- Job: one of two cross beams that pass an underwater vehicle's weight from its side plates to a central lifting spine.
- Datum: underside of the deck z = 0, centre line y = 0; x runs from the beam's outer face towards its side screws.
- Side plates: inner faces at y = ±265, with one M6 screw each at x = 38, z = 7.5.
- Deck: 15 thick on top of the beam. From x = 23 to 53 its edge stands back to y = ±259.
- A 5 mm dowel in each side plate supports the end during assembly; its top is at x = 38, z = -16.
- Spine: a 6 mm plate on edge at y = 0, from z = 0 to -25. It keeps its lower half where the two cross.
- Hull strap below: z = -31 at the middle.
- Load: 610 N upward at the spine, in a 2 g lift.
- Sea water. 30 a year.

The pull acts in the middle of a 530 mm span, so the moment is 610 × 530/4 = 81 N m. A web on edge takes it with little metal. I laser-cut it from 6 mm 316 plate, which fills the gap at the deck's edge, and bend a tab at each end to lie flat on the side plate.

The web is 25 deep at the middle, where the bending stress is 81,000/625 = 129 MPa, against a yield of about 205; the offset side screws add some twist. It tapers to 16 at the ends, where there is little moment and the dowel waits.

The slot for the spine is 6.4 wide and opens downward. The lift stretches the top edge and squeezes the bottom, so the spine and its welds fill the squeezed side. The 12.5 mm above the slot could not carry the moment alone: it would see 517 MPa. The joint must therefore be welded, and the frame is passivated afterwards.

The model, in build123d:

```python
"""Load beam. A web on edge, from x = 0, its top at z = 0, deepest where it sits in the spine; a tab at each end lies on a side plate."""

import math
from collections import namedtuple
from build123d import *

Y = Vector(0, 1, 0)
Z = Vector(0, 0, 1)
SIDES = (-1, 1)  # the beam's two ends, on -y and +y
CLEAR = {2: 2.4, 2.5: 2.9, 3: 3.4, 4: 4.5, 5: 5.5, 6: 6.6}
Drilling = namedtuple("Drilling", "at along d depth core pitch ream blind bore")


def plain(points, along, d, depth, bore=None, blind=False):
    """Drilled holes; bore is a counterbore's (diameter, depth)."""
    return [Drilling(Vector(p), along, d, depth, depth, 0, False, blind, bore) for p in points]


def across(corners):
    """Half an outline on +y, completed on -y."""
    return corners + [(x, -y, r) for x, y, r in reversed(corners)]


def upright(corners):
    """Half an outline on +x, completed on -x."""
    return corners + [(-x, y, r) for x, y, r in reversed(corners)]


WIDTH = 560
PLATE = 15
INSIDE = WIDTH / 2 - PLATE
STEEL_T, BEAM_H, BEAM_END_H, BEAM_BEND, BEAM_REACH, TAB_W, TAB_TOP = 6, 25, 16, 12, 38, 24, 19
HALVING, TAB_START = STEEL_T + 0.4, BEAM_BEND + STEEL_T
BEAM_BELLY = [(50, -BEAM_H, 200), (220, -BEAM_END_H, 200)]
TAB_OUTLINE = [(TAB_START, -BEAM_END_H, 0), (BEAM_REACH + TAB_W / 2, -BEAM_END_H, 10), (BEAM_REACH + TAB_W / 2, TAB_TOP, 8), (BEAM_REACH - TAB_W / 2, TAB_TOP, 8), (BEAM_REACH - TAB_W / 2, 0, 3), (TAB_START, 0, 0)]
TAB_Y = INSIDE - STEEL_T


def outline(corners, plane=Plane.XY):
    """A face from corners, each rounded by its radius."""
    points, runs = [Vector(x, y) for x, y, _ in corners], []
    for k, p in enumerate(points):
        a, b, r = (points[k - 1] - p).normalized(), (points[(k + 1) % len(points)] - p).normalized(), corners[k][2]
        half = math.radians(a.get_angle(b)) / 2
        runs.append((p + a * r / math.tan(half), p + (a + b).normalized() * (r / math.sin(half) - r), p + b * r / math.tan(half)) if r else (p, p, p))
    edges = []
    for k, run in enumerate(runs):
        edges.append(Edge.make_line(runs[k - 1][2], run[0]))
        if corners[k][2]:
            edges.append(Edge.make_three_point_arc(*run))
    return plane * Face(Wire(edges))


def half_section(profile):
    """(radius, z) of a turned profile, with its chamfers."""
    points, out = [Vector(p[0] / 2, p[1]) for p in profile], []
    for k, p in enumerate(points):
        size = profile[k][2] if len(profile[k]) > 2 else 0
        out += [p + (q - p).normalized() * size for q in (points[k - 1], points[(k + 1) % len(points)])] if size else [p]
    return [(p.X, p.Y) for p in out]


def turned(profile):
    return outline([(r, z, 0) for r, z in half_section(profile)], Plane.XZ)


def drill(holes):
    """Cuts holes into the part that is being built; a blind one ends in the drill's point."""
    tools = []
    for h in holes:
        core = h.d - h.pitch
        steps = [(h.bore[0], 0), h.bore, (h.d, h.bore[1])] if h.bore else [(h.d, 0)]
        steps += [(h.d, h.depth)] + [(core, h.depth), (core, h.core)] * (h.core > h.depth)
        tool = Solid.revolve(turned([(0, 0), *steps, (0, h.core + 0.3 * core * h.blind)]), 360, Axis.Z)
        tools.append(Plane(h.at, z_dir=h.along) * tool)
    add(tools, mode=Mode.SUBTRACT)


web = across([(0, INSIDE, TAB_START), (TAB_START + 1, INSIDE, 0), (TAB_START + 1, TAB_Y, 0), (STEEL_T, TAB_Y, BEAM_BEND)])
with BuildPart() as part:
    extrude(outline(web), BEAM_H, dir=-Z)
    extrude(outline(upright([*BEAM_BELLY, (WIDTH / 2, -BEAM_END_H, 0), (WIDTH / 2, TAB_TOP, 0)]), Plane.YZ), BEAM_REACH, both=True, mode=Mode.INTERSECT)
    for s in SIDES:
        extrude(outline(TAB_OUTLINE, Plane.XZ.offset(-s * TAB_Y)), STEEL_T, dir=Y * s)
        drill(plain([(BEAM_REACH, s * TAB_Y, PLATE / 2)], Y * s, CLEAR[6], STEEL_T))
    with Locations((0, 0, -BEAM_H)):
        Box(3 * STEEL_T, HALVING, BEAM_H, mode=Mode.SUBTRACT)

result = part.part
```
